A small pinion drives the output gear of a micro servo and carries the wheel that turns it. Heights in mm from its lower end, which rests on another gear.

- It spins on a fixed, hardened 1.19 diameter pin, greased, up to 410 rpm.
- Output gear: 33 teeth, module 0.3, 25°, shift -0.25, axis 6.495 away, from 0 to 2.7. Reduction 3.3.
- Its wheel is 1.65 thick and occupies 2.85 to 4.5. It must clear the output gear and takes 68 N at its rim.
- A thrust face lies above, at 4.6.

Worst case is stall: 155 N at the output mesh and 0.245 N m through the joint with the wheel. The pin then carries about 230 N. Lost motion matters. We need 5,000 a year.

A ratio of 3.3 to 33 teeth gives 10 teeth. The centre distance, 6.495 / 0.3 = 21.65 modules, needs a shift of +0.4, which also thickens the small teeth at the root.

I turn the bar to 3.8 mm, with the upper 1.65 mm at 3.3 mm, then hob the teeth over the full 4.5 mm length. The shortened teeth carry the wheel on their flanks, and the full ones below form its shoulder. No key or pin has to fit into so small a part.

The material is stainless 420, hardened for the 155 N mesh. The 1.2 mm bore leaves 0.64 mm below the roots and 0.01 mm of play on the pin. It runs the whole length, so the load reaches the pin near both ends instead of at the middle of its span.

The model, in CadQuery:

```python
"""Third pinion."""

import math
import cadquery as cq

UPPER_SEAM = 19
FINE_LEAD_IN = 0.15
THIN_LEAD_IN = 0.1


class Teeth:
    def __init__(self, module, count, shift, outside, angle, thinning, rounding=0.3):  # rounding: height of the round root, in modules
        self.module, self.count, self.shift, self.outside = module, count, shift, outside
        self.angle, self.thinning, self.rounding = angle, thinning, rounding


CUT_PINION_THINNING = 0.006  # off each tooth, for backlash; 0.9 deg of lost motion at the spline, all fits counted
THIRD_PINION = Teeth(0.3, 10, 0.4, 3.8, 25, CUT_PINION_THINNING)  # 155 N, 610 MPa
WHEEL_GAP = 0.15
MIDDLE_PIN_D = 1.2
FIRST_FACE, SECOND_FACE, THIRD_FACE, OUTPUT_FACE = 0.5, 0.8, 1.65, 2.7
THRUST_H = 0.1
FIRST_GEAR_Z = UPPER_SEAM + THRUST_H
SECOND_GEAR_Z = FIRST_GEAR_Z + FIRST_FACE + WHEEL_GAP
OUTPUT_GEAR_Z = SECOND_GEAR_Z + SECOND_FACE + WHEEL_GAP  # the third pinion starts here too
THIRD_GEAR_Z = OUTPUT_GEAR_Z + OUTPUT_FACE + WHEEL_GAP
GEAR_TOP = THIRD_GEAR_Z + THIRD_FACE
THIRD_STUB_D, THIRD_STUB_L = 3.3, THIRD_FACE
THIRD_PINION_L = GEAR_TOP - OUTPUT_GEAR_Z


def root_d(teeth):
    return teeth.module * (teeth.count - 2.5 + 2 * teeth.shift)


def gear_outline(teeth):
    """Involute teeth with round roots, one of them on +X."""
    pressure, pitch_r = math.radians(teeth.angle), teeth.module * teeth.count / 2
    base, root, tip = pitch_r * math.cos(pressure), root_d(teeth) / 2, teeth.outside / 2
    involute = lambda angle: math.tan(angle) - angle
    at_base = (math.pi / 2 + 2 * teeth.shift * math.tan(pressure) - teeth.thinning / teeth.module) / teeth.count + involute(pressure)
    half = lambda r: at_base - involute(math.acos(min(base / r, 1)))
    polar = lambda r, angle: (r * math.cos(angle), r * math.sin(angle))
    foot, step = max(base, root + teeth.rounding * teeth.module), 2 * math.pi / teeth.count
    radii = [foot + (tip - foot) * share for share in (0, 0.08, 0.28, 0.6, 1)]
    outline = cq.Workplane("XY").moveTo(*polar(foot, -half(foot)))
    for k in range(teeth.count):
        middle = k * step
        outline = (
            outline
            .spline([polar(r, middle - half(r)) for r in radii[1:]], includeCurrent=True)
            .threePointArc(polar(tip, middle), polar(tip, middle + half(tip)))
            .spline([polar(r, middle + half(r)) for r in radii[-2::-1]], includeCurrent=True)
            .threePointArc(polar(root, middle + step / 2), polar(foot, middle + step - half(foot)))
        )
    return outline.close()


def tooth_end(d, z, way, size=FINE_LEAD_IN):
    """The section of a chamfer over the ends of teeth; way is 1 at an upper end and -1 at a lower one."""
    return (
        cq.Workplane("XZ")
        .polyline([(d / 2 - size, z), (d / 2 + size, z - 2 * way * size), (d / 2 + size, z)])
        .close()
    )


teeth = THIRD_PINION
length = THIRD_PINION_L

around_stub = (
    cq.Workplane("XY")
    .workplane(offset=length)
    .circle(teeth.outside)
    .circle(THIRD_STUB_D / 2)
    .extrude(-THIRD_STUB_L)
)

pinion = (
    gear_outline(teeth)
    .extrude(length)
    .cut(around_stub)
    .cut(tooth_end(teeth.outside, 0, -1).revolve(360, (0, 0, 0), (0, 1, 0)))
    .cut(tooth_end(THIRD_STUB_D, length, 1).revolve(360, (0, 0, 0), (0, 1, 0)))
    .faces(">Z")
    .workplane(origin=(0, 0, 0))
    .hole(MIDDLE_PIN_D)
    .edges("%CIRCLE")
    .filter(lambda edge: abs(2 * edge.radius() - MIDDLE_PIN_D) < 1e-4)
    .chamfer(THIN_LEAD_IN)
)

result = pinion
```
